- Task: keep a resolver's stator pressed into its seat at the back of a servo motor, with at least 40 N, from -60 to +200 °C.
- Datum: rear face of the motor's shield.
- Stator: a ring, 20.32 mm outside and 13.6 mm inside, whose rear face stands 8.3 mm behind the datum.
- Three spacers, 8 mm long and 4 mm wide, stand on the datum 12.4 mm from the axis at 30, 150 and 270°. M2 screws pass through them.
- Six leads, 0.8 mm thick, leave the stator's rear face 8 mm from the axis, at 200 to 340°.
- Inside the stator a 13 mm rotor turns.
- Surrounding cap: 35 mm bore. A pair of wires runs 15.7 mm from the axis at 180°.
- 200 pieces a year.

The stator stands 0.3 mm higher than the spacers. A flat ring screwed down on the spacers is therefore sprung by 0.3 mm, and no bend is needed. It is laser-cut from 0.5 mm 301 spring steel and tumbled to take off the burr.

The band is 3 mm wide on a 12.4 mm radius, outside the stator, with a 4.2 mm eye at each screw. Three tabs, 4 mm wide, reach inward midway between the screws, where the band gives most. Each 24 mm span acts roughly as a beam held at both ends: 192 × 190,000 × 0.031 / 24³ = 82 N/mm, or 25 N at 0.3 mm. Together that is about 70 N, to be tested.

The tabs end 8.8 mm from the axis. They bear on the stator's outer edge and stay 0.4 mm clear of the leads. The eyes reach out to 14.5 mm, inside the cap and clear of the passing wires.

The model, in CadQuery:

```python
"""Resolver clamp. z = 0 is its rear face, 8.5 mm behind the datum; z points towards the shield."""

import math
import cadquery as cq

EDGE = 0.5  # radius of the tabs' corners
CLEAR = {2: 2.4, 2.5: 2.9, 3: 3.4}
CLAMP_T = 0.5
CLAMP_BAND = 3
CLAMP_R = 12.4
CLAMP_EYE = 4.2
TAB_W = 4
TAB_IN = 8.8
TRIO = (30, 150, 270)  # angles of the clamp's screws


def polar(radius, angle):
    return radius * math.cos(math.radians(angle)), radius * math.sin(math.radians(angle))


eyes = [polar(CLAMP_R, a) for a in TRIO]
clamp = (
    cq.Workplane("XY")
    .circle(CLAMP_R + CLAMP_BAND / 2)
    .circle(CLAMP_R - CLAMP_BAND / 2)
    .extrude(CLAMP_T)
)

tab = (
    cq.Workplane("XY")
    .moveTo((TAB_IN + CLAMP_R) / 2, 0)
    .rect(CLAMP_R - TAB_IN, TAB_W)
    .extrude(CLAMP_T)
    .edges("|Z")
    .fillet(EDGE)
)
for a in TRIO:
    clamp = clamp.union(tab.rotate((0, 0, 0), (0, 0, 1), a + 60))

clamp = clamp.union(cq.Workplane("XY").pushPoints(eyes).circle(CLAMP_EYE / 2).extrude(CLAMP_T))
clamp = clamp.cut(cq.Workplane("XY").pushPoints(eyes).circle(CLEAR[2] / 2).extrude(CLAMP_T))

result = clamp
```
